This cover closes the top of a robot's outer arm, which swings at up to 600°/s and holds 200 V motors, against dust and touch. Measured from the elbow axis, X forward, with heights above the table, it meets a chassis edge at 238 mm, 116 mm wide at the elbow and about 75 mm at the nose near X 225; it clears three 40 mm square motors, one in the middle at X 0, one 22 mm to the left at X 66 and one 20 mm to the right at X 70, the last the tallest at 369 mm; at X 175 a 16 mm shaft passes, whose 30 mm collar sinks in below 400 mm; round the shaft a plate reaches forward to X 210 at 318 mm high, and carries a 64 mm ring up to 327 mm; and a 48 mm wide panel from X −36 to 126, with a 46 mm block under it, lifts out through the top. M3 threads wait at X −32, height 396 mm, 26.8 mm to each side facing outward, and at X 133, height 378 mm, 19 mm to each side under a top that falls forward by 14.5°; 1,000 are made a year.

A large, light shell with many curves, 1,000 times a year, pays for an injection mould. With 200 V inside I choose flame-retardant PC-ABS V0, which also stands knocks. The wall is 2.5 mm.

The mould's core leaves the shell downward, so the sides lean inward going up: 1° in the lowest 10 mm and 2.2° above. The rim is 122 mm wide at the elbow and stands 0.4 mm clear of the chassis. The lower edge of the raised shield on the nose is an undercut and gets the mould's one slide.

Round the shaft a neck rises to 400 mm, 44 mm across, with a 34 mm hole that leaves 2 mm round the collar. The window in the top is about 50 by 163 mm, so the panel and its block come out without moving the cowl.

Four M3 screws hold it, two in the tail's sides and two in the sloping top. Their holes are drilled in a jig, which saves slides in the mould.

The part in FreeCAD (millimetres):

```python
"""Cowl."""

import math
import FreeCAD as App
import Part
from FreeCAD import Vector

OUTER_LINK = 175
CLEAR = {3: 3.4, 4: 4.5, 5: 5.5, 8: 9, 10: 10.5}
UP = Vector(0, 0, 1)
COWL_RIM, COWL_BAND, COWL_WALL, COWL_DRAFT, COWL_LEAN = 238, 10, 2.5, 1, 2.2
COWL_ROWS = [(232, 40, 279, 232, 22), (190, 44.7, 288, 190, 23), (150, 49, 297, 150, 24), (110, 53.2, 305, 110, 25), (70, 57, 314, 70, 26),
             (25, 60, 322, 25, 27), (-10, 61, 326, -8, 28), (-40, 58, 327, -30, 27), (-56, 47, 327, -41, 21), (-63, 24, 327, -45, 11), (-65, 0, 327, -46, 0)]
SHOULDER_TOP, SHOULDER_FALL, SHOULDER_SWELL = 382, 0.28, 6
CHEEK_ROWS = [(0.2, 36.5, 309, 313), (0.2, 40, 337, 342), (0.2, 41.2, 360.5, 367), (0.6, 42, 380.5, 388), (2.6, 42, 396, 403),
              (7.5, 41.5, 408, 412.5), (12, 41, 409.5, 412.5), (13, 39, 408, 410.5)]
CHEEK_BACK, CHANNEL_W = [(-31, 322), (-20, 352), (-1, 404), (14, 422)], 59
NOSE_AXIS, NOSE_PROUD = 90, 1.8
NOSE_CURVE = [(225.4, 230), (225, 248), (223.5, 270), (220.3, 290), (215, 310), (207.8, 330), (199.2, 350), (186, 376), (166, 408)]
SPINE_W, SPINE_FRONT, SPINE_ROWS = 63, 227.5, [(280, -52), (375, -50.3), (412, -42)]
SHIELD_ROWS = [(208, 37, 281), (226, 27, 294.5)]  # the shield's bevelled lower edge: x, half width, height
DECK, DECK_BEND, DECK_SLOPE = 407, 30, 14.5
NECK_D, NECK_TOP, NECK_STEP, NECK_FLARE, NECK_HOLE = 44, 400, 385, 10, 34
WINDOW_W, WINDOW_BACK, WINDOW_END = 51, -37, 127
TAIL_SCREW, DECK_SCREWS = (-32, 396), (133, 19)


def sin(a):
    return math.sin(math.radians(a))


def cos(a):
    return math.cos(math.radians(a))


def tan(a):
    return math.tan(math.radians(a))


def deck_z(x):
    return DECK - max(x - DECK_BEND, 0) * tan(DECK_SLOPE)


QUILL = (OUTER_LINK, 0)


def on_xy(points, z):
    return [Vector(x, y, z) for x, y in points]


def on_xz(points, y=0):
    return [Vector(x, y, z) for x, z in points]


def on_yz(points, x):
    return [Vector(x, y, z) for y, z in points]


def outline(points, radii=0):
    """A flat polygon with rounded corners, as a wire."""
    radii = radii if isinstance(radii, (list, tuple)) else [radii] * len(points)
    edges, ends = [], []
    for k, r in enumerate(radii):
        a, p, b = points[k - 1], points[k], points[(k + 1) % len(points)]
        if not r:
            ends.append((p, None, p))
            continue
        u, v = (a - p).normalize(), (b - p).normalize()
        half = math.acos(max(min(u.dot(v), 1), -1)) / 2
        reach = r / math.tan(half)
        ends.append((p + u * reach, p + (u + v).normalize() * (r / math.sin(half) - r), p + v * reach))
    for k, (a, mid, b) in enumerate(ends):
        if mid is not None:
            edges.append(Part.Arc(a, mid, b).toShape())
        edges.append(Part.makeLine(b, ends[(k + 1) % len(ends)][0]))
    return Part.Wire(edges)


def slab(x0, x1, y0, y1, r, z):
    return outline(on_xy([(x0, y0), (x1, y0), (x1, y1), (x0, y1)], z), r)


def inset(points, d):
    """An anticlockwise polygon with its sides moved in by d."""
    moved = []
    for k, p in enumerate(points):
        a, b = points[k - 1], points[(k + 1) % len(points)]
        u = Vector(p[0] - a[0], p[1] - a[1], 0).normalize()
        v = Vector(b[0] - p[0], b[1] - p[1], 0).normalize()
        moved.append((p[0] - d * (u.y + v.y) / (1 + u.dot(v)), p[1] + d * (u.x + v.x) / (1 + u.dot(v))))
    return moved


def turned(profile, centre=(0, 0)):
    """A closed profile of (radius, z), revolved about an upright axis."""
    points = [Vector(centre[0] + r, centre[1], z) for r, z in profile]
    return Part.Face(outline(points)).revolve(Vector(centre[0], centre[1], 0), UP, 360)


def drill(spots, way, d, depth):
    return [Part.makeCylinder(d / 2, depth + 0.5, p - way * 0.5, way) for p in spots]


def belly_ring(points, wall=0, fall=0):
    """A line round the outer arm through the points of one side, moved in by wall and closed ahead of the nose."""
    rim = [Vector(r[0], r[1], 0) for r in COWL_ROWS]
    rim += [Vector(p.x, -p.y, 0) for p in rim[-2::-1]]
    run = [0.0]
    for a, b in zip(rim, rim[1:]):
        run.append(run[-1] + (b - a).Length)
    ways = [Vector(-1, 0, 0)] + [(rim[k + 1] - rim[k - 1]).normalize() for k in range(1, len(points))]
    side = [Vector(*p) + Vector(-t.y, t.x, 0) * wall for p, t in zip(points, ways)]
    side = [Vector(p.x, i * p.y, p.z - fall * p.x) for i, half in ((1, side), (-1, side[-2::-1])) for p in half]
    curve = Part.BSplineCurve()
    curve.interpolate(Points=side, Parameters=run)
    return Part.Wire([curve.toShape(), Part.makeLine(side[-1], side[0])])


def rim_ring(z, wall):
    return belly_ring([(r[0], r[1], z) for r in COWL_ROWS], wall)


def crease_in(z):
    return COWL_BAND * tan(COWL_DRAFT) + (z - COWL_RIM - COWL_BAND) * tan(COWL_LEAN)


def ahead_of_nose(back):
    """All that lies ahead of the nose's face, moved back by so much."""
    points = []
    for k, (x, z) in enumerate(NOSE_CURVE):
        a, b = NOSE_CURVE[max(k - 1, 0)], NOSE_CURVE[min(k + 1, len(NOSE_CURVE) - 1)]
        points.append(Vector(x - back * math.hypot(1, (b[0] - a[0]) / (b[1] - a[1])), 0, z))
    far = [points[-1], Vector(270, 0, points[-1].z), Vector(270, 0, points[0].z), points[0]]
    curve = Part.BSplineCurve()
    curve.interpolate(Points=points)
    side = Part.Face(Part.Wire([curve.toShape()] + [Part.makeLine(a, b) for a, b in zip(far, far[1:])]))
    axis = Vector(NOSE_AXIS, 0, 0)
    side.rotate(axis, UP, -50)
    return side.revolve(axis, UP, 100)


def above_deck(down, half=80):
    bend = DECK_BEND - down * tan(DECK_SLOPE / 2)
    points = [(-80, DECK - down), (bend, DECK - down), (240, DECK - down - (240 - bend) * tan(DECK_SLOPE)), (240, 440), (-80, 440)]
    return Part.Face(outline(on_xz(points, -half))).extrude(Vector(0, 2 * half, 0))


def cheeks(wall):
    sections = []
    for (x, half, crease, *_), (step, crest, crest_z, crown) in zip(COWL_ROWS, CHEEK_ROWS):
        root = half - crease_in(crease) - step
        side = [(root - 1, crease - 8), (root, crease), (crest, crest_z), (CHANNEL_W / 2 - 3, crown + 1)]
        points = inset(side + [(-y, z) for y, z in side[::-1]], wall)
        rise = wall * 0.15 * (x > 60)
        sections.append(outline(on_yz([(y, z - rise) for y, z in points], x), [0, 0, 4 - wall, 0, 0, 4 - wall, 0, 0]))
    back = [(x + wall * 1.07, z) for x, z in CHEEK_BACK]
    flare = 60 * tan(3)
    form = Part.makeLoft(sections, True, False, False, 8)
    behind = outline(on_xz([(back[0][0], 280), *back, (-80, back[-1][1]), (-80, 280)], -70), [0, 0, 0, 25 - wall, 0, 0, 0])
    form = form.cut(Part.Face(behind).extrude(Vector(0, 140, 0)))
    channel = outline(on_yz([(-CHANNEL_W / 2 - wall + flare, 350), (CHANNEL_W / 2 + wall - flare, 350),
                             (CHANNEL_W / 2 + wall + flare / 3, 430), (-CHANNEL_W / 2 - wall - flare / 3, 430)], -70))
    channel = Part.Face(channel).extrude(Vector(300, 0, 0))
    return form.cut(channel.common(above_deck(wall + 0.6)))


def spine_half(z):
    return SPINE_W / 2 - (z - SPINE_ROWS[0][0]) * tan(COWL_DRAFT)


def spine(wall):
    """The raised strip from the tail, over the deck, to the shield on the nose."""
    sections = []
    for z, tail in SPINE_ROWS:
        half, front = spine_half(z) - wall, SPINE_FRONT - 3.4 * wall - (z - SPINE_ROWS[0][0]) * tan(COWL_DRAFT)
        points = [(tail + wall, -half), (front - 5, -half), (front + 1.6, 0), (front - 5, half), (tail + wall, half)]
        sections.append(outline(on_xy(points, z), [7 - wall, 2, 90, 2, 7 - wall]))
    form = Part.makeLoft(sections, True, True).removeSplitter()
    form = form.cut(above_deck(wall))
    form = form.cut(ahead_of_nose(wall - NOSE_PROUD)).removeSplitter()
    if not wall:
        # the edges round the deck, but not the bend across it
        edges = [e for e in form.Edges
                 if all(abs(v.Z - deck_z(v.X)) < 1e-3 for v in e.Vertexes)
                 and (abs(e.CenterOfMass.y) > 5 or abs(e.CenterOfMass.x - DECK_BEND) > 1)]
        form = form.makeFillet(2, edges)
        shield = Part.makeLoft([outline(on_yz([(-half, z), (half, z), (half, 340), (-half, 340)], x), [8, 8, 0, 0])
                                for x, half, z in SHIELD_ROWS], True, True)
        form = form.cut(Part.makeBox(30, 80, 40, Vector(SHIELD_ROWS[0][0] + 1, -40, 275)).cut(shield))
    return form


def belly(wall):
    """The lower hull: a band, sides that lean in to the crease, and the shoulder above it."""
    rim = rim_ring(0, 0).Edges[0]
    crease, swell, top = [], [], []
    for x, y, z, top_x, top_y in COWL_ROWS:
        t, d = rim.tangentAt(rim.Curve.parameter(Vector(x, y, 0))), crease_in(z)
        inward = Vector(-t.y * (x < 0), t.x * (y > 0), 0)
        low = Vector(x, y, z - wall * 0.2) + inward * d
        high = Vector(top_x, top_y, SHOULDER_TOP - SHOULDER_FALL * top_x - wall * 0.3)
        crease.append(low)
        swell.append((low + high) * 0.5 - inward * (SHOULDER_SWELL * min(max((10 - x) / 50, 0), 1) * (0.4 + 0.6 * abs(t.x))))
        top.append((top_x, top_y, SHOULDER_TOP - wall * 0.3))
    rings = [rim_ring(COWL_RIM, wall), rim_ring(COWL_RIM + COWL_BAND, wall + COWL_BAND * tan(COWL_DRAFT)),
             belly_ring(crease, wall), belly_ring(swell, wall * 1.05), belly_ring(top, wall * 1.1, SHOULDER_FALL)]
    skin = Part.makeCompound(Part.makeLoft(rings[:3], False, True).Faces
                             + Part.makeLoft(rings[2:], False, False, False, 8).Faces
                             + [Part.Face(rings[0]), Part.Face(rings[-1])])
    skin.sewShape(1e-4)
    solid = Part.Solid(skin.Shells[0])
    if solid.Volume < 0:
        solid.reverse()
    return solid


def cowl_form(wall):
    """The cowl's outside, or with a wall the room in it."""
    step, r, foot = NECK_STEP - wall * 0.6, NECK_D / 2 - wall, 336
    form = belly(wall).fuse(cheeks(wall)).removeSplitter()
    form = form.cut(ahead_of_nose(wall))
    form = form.fuse(spine(wall)).removeSplitter()
    neck = turned([(0, foot), (r + 1.3 + (step - foot) * tan(NECK_FLARE), foot), (r + 1.3, step), (r + 0.3, step), (r, NECK_TOP - wall), (0, NECK_TOP - wall)], QUILL)
    return form.fuse(neck).removeSplitter()


def cowl_windows():
    """The opening through which the user panel, with all that hangs on it, is lifted out; and the quill's hole."""
    sections = [slab(WINDOW_BACK - g, WINDOW_END + g, -WINDOW_W / 2 - g, WINDOW_W / 2 + g, 2 + g, z) for z, g in ((376, 0), (410, -0.4))]
    return [Part.makeLoft(sections, True, True),
            Part.makeCone(NECK_HOLE / 2, NECK_HOLE / 2 + 0.2, 6, Vector(QUILL[0], QUILL[1], NECK_TOP - 4))]


DECK_WAY = Vector(-sin(DECK_SLOPE), 0, -cos(DECK_SLOPE))
# the holes' mouths, the way the drill goes, diameter and depth
COWL_HOLES = {
    "left": ([Vector(TAIL_SCREW[0], spine_half(TAIL_SCREW[1]), TAIL_SCREW[1])], Vector(0, -1, 0), CLEAR[3], COWL_WALL + 0.5),
    "right": ([Vector(TAIL_SCREW[0], -spine_half(TAIL_SCREW[1]), TAIL_SCREW[1])], Vector(0, 1, 0), CLEAR[3], COWL_WALL + 0.5),
    "deck": ([Vector(DECK_SCREWS[0], i * DECK_SCREWS[1], deck_z(DECK_SCREWS[0])) for i in (1, -1)], DECK_WAY, CLEAR[3], COWL_WALL + 0.5),
}

cowl = cowl_form(0).cut(cowl_form(COWL_WALL))
for window in cowl_windows():
    cowl = cowl.cut(window)
for holes in COWL_HOLES.values():
    for tool in drill(*holes):
        cowl = cowl.cut(tool)

result = cowl.removeSplitter()
Part.show(result)
```
